Design the sliding catch that locks a relay on its rail. Datum: the sink's channel floor at mid-height, y up, z rearward, x left from the front.

It slides 2.6 mm down between a bracket (z 0 to 1) and channel lips (from z 2.3; channel 19 wide, mouth 17). Bracket walls 14.4 apart inside have windows from y -25.2 to -30.2, up to z 2.6, as stops. Bracket hooks start at y +11.5, its wings at -17.75.

The rail's lower edge is at y -17.25, its lip z 3.5 to 4.5; the panel is at z 11. Pushing the relay on must open the catch.

A spring, 4.2 diameter, axis z 2.2, pushes up from a 4 mm wide seat at y -7 to -6; fitted length 12. A 5.6 mm screw head sits at y -31.

For release, a screwdriver works under a tongue (underside y -40.5, x 0 to -10.75). An ear fills x above 1.2 there. Nose load 145 N, release 40 N. 100,000 yearly.

The catch rubs on the rail and slides in a 1.3 mm gap, so it is 1 mm steel strip of at least S355's strength, stamped, nickel plated and greased.

The guide is 18.6 mm wide and nearly 25 mm long, wider than the 17 mm mouth, so it stays captive. Lugs 2.4 mm tall in the 5 mm windows give the 2.6 mm of travel.

Two cheeks, 13.4 mm apart outside, fold rearward and end in noses. Their shoulder rests at y -17.05. The rail, at -17.25, holds it 0.2 mm off the stop, so the spring bears on the rail. The nose reaches 1 mm past the shoulder and is free after 1.2 mm. A ramp at 30° to the push lets the lip drive it down.

The spring sits in a window 4.8 mm wide, on a peg 3 mm long. A slot clears the screw head over the whole stroke.

At the bottom a tab turns forward beside the ear. It leaves 2.5 mm under the tongue for the blade, and its longer part reaches 6.5 mm.

The part in CadQuery (millimetres):

```python
"""Latch. Slides on grease under the sink's lips, and clamps the rail between its shoulder and the hooks."""

from math import radians, tan
import cadquery as cq

WIDTH, CENTRE = 22.5, 49.5
SCREW_HEAD = 5.6
CHANNEL_W = 19
CHANNEL_D = 3.5
REAR_SCREWS = (32, 21, -31)
SHEET = 1
SHEET_R = 0.8
STANDOFF = 7.3
RAIL_W = 35
RAIL_RECESS = 35.5
RAIL_SLOT = 1.1
NOSE_REACH, NOSE_RAMP, RAIL_GRIP = 1, 30, 0.2  # the rail holds the latch RAIL_GRIP off its stop
RAIL_EDGE, HOOK_Z = RAIL_RECESS / 2, CHANNEL_D + RAIL_SLOT
LOW_EAR_EDGE = 1.2
WINGS = ((-RAIL_EDGE, -27.5, 22), (-30.2, -38, 21))  # top, bottom, width
RELEASE_Y = -43.5
RELEASE_REACH = 2.5
LEVER_W, LEVER_REACH = 4.2, 6.5  # the release tab's longer part, for the screwdriver
LATCH_Z, LATCH_W, LATCH_TOP, LATCH_STEP, LATCH_TRAVEL, LUG_L = 1.1, 13.4, 10, -36, 2.6, 2.4
LUG_TOP = WINGS[1][0] + LATCH_TRAVEL + LUG_L
SPRING_D = 4.2
SPRING_L = 12
SPRING_SEAT = -6
PEG_W = 1.8
PEG_L = 3


def mirrored(half):
    return [*half, *((-c[0], *c[1:]) for c in reversed(half))]


def outline(*corners):
    """A sketch through corners (u, v) or (u, v, radius)."""
    points = [c[:2] for c in corners]
    flat = cq.Sketch().polygon([*points, points[0]])
    for u, v, *r in corners:
        if r:
            flat = flat.reset().vertices(cq.selectors.NearestToPointSelector((u, v, 0))).fillet(r[0])
    return flat.reset()


side, guide = LATCH_W / 2, CHANNEL_W / 2 - 0.2
back, deep, top = side - 2, STANDOFF, LATCH_Z + SHEET
heel, shoulder = LUG_TOP + 1.2, RAIL_EDGE - RAIL_W + RAIL_GRIP
guide_from, lug = LATCH_TRAVEL + 0.3 - RAIL_EDGE, LUG_TOP - LUG_L
stem, stem_edge, seat, window = RELEASE_Y + 2.5, LOW_EAR_EDGE - 0.5, SPRING_SEAT + SPRING_L, SPRING_D / 2 + 0.3

# nose: its ramp lets the rail's lip drive the latch down
tip, land = shoulder + NOSE_REACH, HOOK_Z + 0.3
crest = tip - (deep - land) * tan(radians(NOSE_RAMP))
section = outline(
    (back, top), (side - SHEET, top, SHEET_R), (side - SHEET, STANDOFF),
    (side, STANDOFF), (side, LATCH_Z, SHEET_R + SHEET), (back, LATCH_Z),
)
profile = outline(
    (heel, 0), (shoulder, 0), (shoulder, HOOK_Z), (tip, land - 0.1), (tip, land), (crest, deep), (heel, deep, 2)
)
nose = (
    cq.Workplane("XZ").placeSketch(section).extrude(CENTRE)
    .intersect(cq.Workplane("YZ").placeSketch(profile).extrude(WIDTH, both=True))
)

# release tab, bent forward from the stem
bend = outline(
    (stem, LATCH_Z), (RELEASE_Y + SHEET / 2, LATCH_Z, SHEET_R), (RELEASE_Y + SHEET / 2, -LEVER_REACH),
    (RELEASE_Y - SHEET / 2, -LEVER_REACH), (RELEASE_Y - SHEET / 2, top, SHEET_R + SHEET), (stem, top),
)
front = outline(
    (-side, STANDOFF), (-side, -RELEASE_REACH, 0.8), (stem_edge - LEVER_W, -RELEASE_REACH, 0.5),
    (stem_edge - LEVER_W, -LEVER_REACH, 0.8), (stem_edge, -LEVER_REACH), (stem_edge, STANDOFF),
)
release = (
    cq.Workplane("YZ").placeSketch(bend).extrude(WIDTH, both=True)
    .intersect(cq.Workplane("XZ").placeSketch(front).extrude(CENTRE))
)

half = [(side, lug), (guide, lug, 0.5), (guide, LUG_TOP, 0.5), (back, LUG_TOP), (back, guide_from), (guide, guide_from, 0.5), (guide, LATCH_TOP, 1)]
foot = [(-side, stem), (stem_edge, stem), (stem_edge, LATCH_STEP), (side, LATCH_STEP, 0.5)]
pocket = [(window, SPRING_SEAT - 2.5), (window, seat), (PEG_W / 2, seat), (PEG_W / 2, seat - PEG_L, 0.5)]
# clears the head of the lower bracket screw
screw_slot = (
    cq.Workplane("XY")
    .center(0, REAR_SCREWS[-1] + LATCH_TRAVEL / 2)
    .slot2D(LATCH_TRAVEL + SCREW_HEAD + 0.8, SCREW_HEAD + 0.8, 90)
    .extrude(STANDOFF)
)
latch = (
    cq.Workplane("XY", origin=(0, 0, LATCH_Z))
    .placeSketch(outline(*mirrored(half), *foot))
    .extrude(SHEET)
    .cut(cq.Workplane("XY").placeSketch(outline(*mirrored(pocket))).extrude(STANDOFF, both=True))
    .cut(screw_slot)
    .union(release)
    .union(nose)
    .union(nose.mirror("YZ"))
)

result = latch
```
